A swinging pawl limits how far a robot can turn. Please design the axle that it swings on, upright in a cast tower.

Heights are from the machined face under the pawl. Below it is a reamed blind hole, 20 mm across and 27 deep. The pawl fills 0 to 80 and has a bore of 20.25; it swings 53° each way. A steel cover lies above, from 81 to 91, with a hole of 15.5 in line.

With the drive pushing at rated torque against the stop, the pawl presses on the axle with about 20 kN, spread over its height. The axle must not climb out, and should lift out by hand once the cover is off. It works greased, in dust. After a crash at full speed it is replaced. 500 a year.

Supported in the tower and in the cover, the axle is a short beam. With 20 kN spread along it, the bending moment is about 20,000 x 86 / 8 = 215 N m, or 274 MPa at 20 mm. Tempered 42CrMo4 carries that with reserve; mild steel would not.

It is turned from bright bar and ground to 19.94 where the pawl swings. That slides into the reamed hole by hand and leaves 0.3 mm for grease in the pawl.

At 80.5 the diameter steps down to 15 and enters the cover's hole. This step does two jobs: the thin end supports the top, and the shoulder lies 0.5 under the cover, so the axle cannot climb. No clip or thread is needed. The end stops at 90, 1 mm below the cover's top. Both ends have a small lead-in, and the surface is blackened.

The part in build123d (millimetres):

```python
"""Pawl pin."""

import math
from collections import namedtuple
from build123d import *

LEAD = 0.8
PLAY = 0.06
PITCH = {3: 0.5, 4: 0.7, 5: 0.8, 6: 1, 8: 1.25, 10: 1.5, 12: 1.75, 16: 2, 20: 2.5, 24: 3}
TOWER_TOP = 338
PAWL_FLOOR = 257
PAWL_PIN = 20
UP = (Align.CENTER, Align.CENTER, Align.MIN)
Seat = namedtuple("Seat", "name d floor top cored spots fit broken", defaults=(0, ((0, 0),), False, False))  # a round face or bore; a fit or a broken mouth has a lead-in
Pad = namedtuple("Pad", "name size floor top spots", defaults=(((0, 0),),))  # an open flat face
Pocket = namedtuple("Pocket", "name size floor top at")  # a shallow recess with a lead-in; size: length, width, corner radius


def lathed(profile):
    """The solid that a closed (radius, z) outline sweeps about z."""
    with BuildPart() as part:
        with BuildSketch(Plane.XZ):
            with BuildLine():
                Polyline(*profile, close=True)
            make_face()
        revolve(axis=Axis.Z)
    return part.part


def revolved(profile, spots=((0, 0),), plane=Plane.XY, mode=Mode.ADD):
    shape = lathed(profile)
    add([plane.location * Pos(x, y) * shape for x, y in spots], mode=mode)


def rounded_rectangle(length, width, radius):
    with BuildSketch() as sketch:
        RectangleRounded(length, width, radius)
    return sketch.face()


def pitch_of(holes):
    return holes.fine or PITCH[holes.d]


def drilled(holes):
    """Diameter and full depth of the drill that goes ahead of a tap or reamer."""
    if holes.kind == "tap":
        return round(holes.d - pitch_of(holes) + 0.01, 1), holes.depth + 3 * pitch_of(holes)
    return (holes.d - 0.15, holes.depth + 1) if holes.kind == "ream" else (holes.d, holes.depth)


def machine(sides):
    """Cuts the faces, seats and holes of each side."""
    for _, plane, cuts in sides:
        for cut in cuts:
            if isinstance(cut, Pad):
                with Locations(*[plane.location * Pos(x, y, cut.floor) for x, y in cut.spots]):
                    Box(*cut.size, cut.top - cut.floor + 1, align=UP, mode=Mode.SUBTRACT)
                continue
            if isinstance(cut, Pocket):
                (long, wide, corner), levels = cut.size, ((cut.floor, 0), (cut.top - LEAD, 0), (cut.top, LEAD), (cut.top + 1, LEAD))
                loft([plane.location * Pos(*cut.at, z) * rounded_rectangle(long + 2 * g, wide + 2 * g, corner + g) for z, g in levels], ruled=True, mode=Mode.SUBTRACT)
                continue
            r = cut.d / 2
            if isinstance(cut, Seat):
                mouth = [(r, cut.top - LEAD), (r + LEAD, cut.top), (r + LEAD, cut.top + 1)] if cut.fit or cut.broken else [(r, cut.top + 1)]
                outline = [(0, cut.floor), (r, cut.floor), *mouth, (0, cut.top + 1)]
            else:
                d, depth = drilled(cut)
                full = cut.top - (cut.depth if cut.kind == "tap" else depth)
                step = [(d / 2, full), (r, full)] if cut.kind == "tap" else [(r, full)] * (cut.kind == "ream")
                point = d / 2 / math.tan(math.radians(cut.point / 2))
                outline = [(0, cut.top - depth - point), (d / 2, cut.top - depth), *step, (r, cut.top + 1), (0, cut.top + 1)]
            revolved(outline, cut.spots, plane, Mode.SUBTRACT)


def turned(outside, inside=()):
    """The (radius, z) outline of a turned piece from its steps (diameter, from, to), with a lead-in at each end."""
    def run(steps, way):
        points = [(d / 2, z) for d, z0, z1 in steps for z in (z0, z1)]
        (r0, z0), (r1, z1) = points[0], points[-1]
        return [(r0 - way * 0.5, z0), (r0, z0 + 0.5), *points[1:-1], (r1, z1 - 0.5), (r1 - way * 0.5, z1)]
    return run(outside, 1) + (run(inside, -1)[::-1] if inside else [(0, outside[-1][2]), (0, outside[0][1])])


PAWL_HIGH = TOWER_TOP - PAWL_FLOOR - 1
COVER_T = 10
PAWL_PIN_END = 15
PAWL_AXLE = ([(PAWL_PIN - PLAY, -27, PAWL_HIGH + 0.5), (PAWL_PIN_END, PAWL_HIGH + 0.5, PAWL_HIGH + COVER_T)],)  # the cover keeps it in by its shoulder
steps = PAWL_AXLE
sides = ()

with BuildPart() as piece:
    revolved(turned(*steps))
    machine(sides)

result = piece.part
```
